- Returns a finger lever that latches a wheelchair footrest.
- Datum: the lever's pivot axis at the underside of a fixed plate.
- It sits round an 8.3 mm post that stands 6.5 mm down from the plate. The lever's lower flange leaves 6.5 mm of height at the least.
- Fixed end: an edge of the plate about 24 mm from the pivot, which it can hook upward against.
- Moving end: the inner face of the lever's web, 7 mm to one side of the axis, on the same side of the pivot lengthwise as the fixed end and up to 20 mm along.
- The lever turns 17° from rest. Torque: at least 0.31 Nm at rest, at most 0.80 Nm at the end.
- Rain and salt.
- One per hanger, 30,000 hangers a year.

The height is the tight limit: 6.5 mm for the whole coil. Wire of 1.8 mm with about 2.5 turns at 1.85 mm pitch stands 6.48 mm high and can close a little further.

Mean diameter is 11 mm, so the inside is 9.2 mm. The load winds the coil tighter, to about 9.0 mm at the end of the stroke, still 0.7 mm over the post.

With the legs' share the working length is about 100 mm, and EI / length gives 18.5 Nmm per degree. Fitted with 20° of wind-up it holds 0.37 Nm at rest. At 37° it reaches 0.69 Nm. The stress there, with curvature, is about 1,360 MPa, roughly two thirds of the strength of hard-drawn DH spring wire.

One leg, 17 mm long, bears on the web with its tip. The other runs out and turns up into a hook at the plate's edge. The spring is coiled on a wire former and zinc coated.

The part in CadQuery (millimetres):

```python
"""Latch spring. About the pivot, z = 0 on the lower leg, which lies along -x; the upper leg ends in a hook.

Drawn as fitted, with the lever at rest. It is coiled with the legs 20° further open, which gives the wind-up at rest.
"""

from math import asin, cos, degrees, radians, sin
import cadquery as cq

LEVER_REST = -6
LEVER_T = 1.5
WEB_Y = -8.5
WIRE_D = 1.8
COIL_R = 5.5
COIL_PITCH = 1.85
COIL_TURNS = 2.5
SPRING_LEG, HOOK_LEG, HOOK_ANGLE, HOOK_R, HOOK_L = 17, 20.4, 6, 3.6, 1
WEB_INSIDE = WEB_Y + LEVER_T
SPRING_ANGLE = LEVER_REST + degrees(asin((-WEB_INSIDE - WIRE_D / 2 - COIL_R) / SPRING_LEG))  # the leg's tip lies on the web
COIL_WRAP = 360 * COIL_TURNS + HOOK_ANGLE - SPRING_ANGLE
COIL_RISE = COIL_PITCH * COIL_WRAP / 360


def turned(x, y, angle, origin=(0, 0)):
    """The point (x, y) of a frame that stands at origin, turned by angle."""
    c, s = cos(radians(angle)), sin(radians(angle))
    return origin[0] + x * c - y * s, origin[1] + x * s + y * c


steps = round(COIL_WRAP / 15)
coil = [cq.Vector(*turned(0, -COIL_R, COIL_WRAP * i / steps), COIL_RISE * i / steps) for i in range(steps + 1)]
leg = cq.Plane(coil[-1], xDir=(*turned(1, 0, COIL_WRAP), 0), normal=(*turned(0, -1, COIL_WRAP), 0))
hook = [
    leg.toWorldCoords(p)
    for p in ((HOOK_LEG, 0), (HOOK_LEG + HOOK_R, HOOK_R), (HOOK_LEG + HOOK_R, HOOK_R + HOOK_L))
]
wire = cq.Wire.assembleEdges(
    [
        cq.Edge.makeLine(cq.Vector(-SPRING_LEG, -COIL_R, 0), coil[0]),
        cq.Edge.makeSpline(coil, tangents=[cq.Vector(1, 0, 0), leg.xDir], scale=False),
        cq.Edge.makeLine(coil[-1], hook[0]),
        cq.Edge.makeTangentArc(hook[0], leg.xDir, hook[1]),
        cq.Edge.makeLine(hook[1], hook[2]),
    ]
)

result = (
    cq.Workplane("YZ", origin=(-SPRING_LEG, -COIL_R, 0))
    .circle(WIRE_D / 2)
    .sweep(cq.Workplane(obj=wire), transition="transformed")
)
```
